A steering cylinder finds straight ahead by trapping a collar between two spring-like oil pistons. Design that collar; one per cylinder, 4,000 a year.

It sits on the end of a 28 mm rod, on a shoulder 26 mm in diameter with an M12 x 1.5 stub 11.5 mm long. It travels through a fixed stop ring of 45 mm bore, 12 mm wide. At centre both pistons rest on the ring's faces and must touch the collar's faces at the same time; up to 0.2 mm of play is allowed. The front piston has a 28.4 mm bore, the rear one is solid.

The rear piston pushes the collar onto its shoulder with 5.9 kN, the front one pulls it off with 4.0 kN. Oil leaves the space through four 4 mm holes at the middle of the stop ring, also at centre. It runs in clean oil at -30 to 80 C.

The width decides the centre, so the collar is 12 mm wide like the stop ring, and the two must match within 0.2 mm. It is C45, turned with both faces square to the thread.

The outside is 43 mm, which leaves 1 mm all round in the stop, so the collar never catches while the rod floats in its guides. The front piston still bears on a ring from 28.4 to 42 mm.

A groove 6 mm wide and 2 mm deep runs round the middle. At centre it faces the four drain holes and joins them, so oil isn't shut in behind a 1 mm gap.

The M12 x 1.5 thread goes right through. The stub ends 0.5 mm below the rear face, so the rear piston lands on the collar and not on the stub. Two 5 mm holes on a 27 mm circle take a pin spanner for tightening; the thread is locked with adhesive.

The part in FreeCAD (millimetres):

```python
"""Rod collar."""

import FreeCAD as App
import Part
from FreeCAD import Vector

PIN_HOLE = 5
STOP_D = 45
STOP_W = 12
COLLAR_D = STOP_D - 2
COLLAR_THREAD = 12
COLLAR_PINS = 27
COLLAR_OUT = [(COLLAR_D - 1, 0), (COLLAR_D, 0.5), (COLLAR_D, STOP_W - 0.5), (COLLAR_D - 1, STOP_W)]
COLLAR_GROOVE = (COLLAR_D - 4, 3, STOP_W - 6)

groove_d, groove_z, groove_w = COLLAR_GROOVE
groove = Part.makeCylinder(STOP_D / 2, groove_w, Vector(0, 0, groove_z)).cut(
    Part.makeCylinder(groove_d / 2, groove_w, Vector(0, 0, groove_z))
)

points = [Vector(0, 0, 0)] + [Vector(d / 2, 0, z) for d, z in COLLAR_OUT] + [Vector(0, 0, STOP_W)]
profile = Part.Face(Part.makePolygon(points + [points[0]]))
collar = profile.revolve(Vector(0, 0, 0), Vector(0, 0, 1), 360)

collar = collar.cut(groove)
collar = collar.cut(Part.makeCylinder(COLLAR_THREAD / 2, STOP_W))
for x in (COLLAR_PINS / 2, -COLLAR_PINS / 2):
    collar = collar.cut(Part.makeCylinder(PIN_HOLE / 2, STOP_W, Vector(x, 0, 0)))

result = collar
Part.show(result)
```
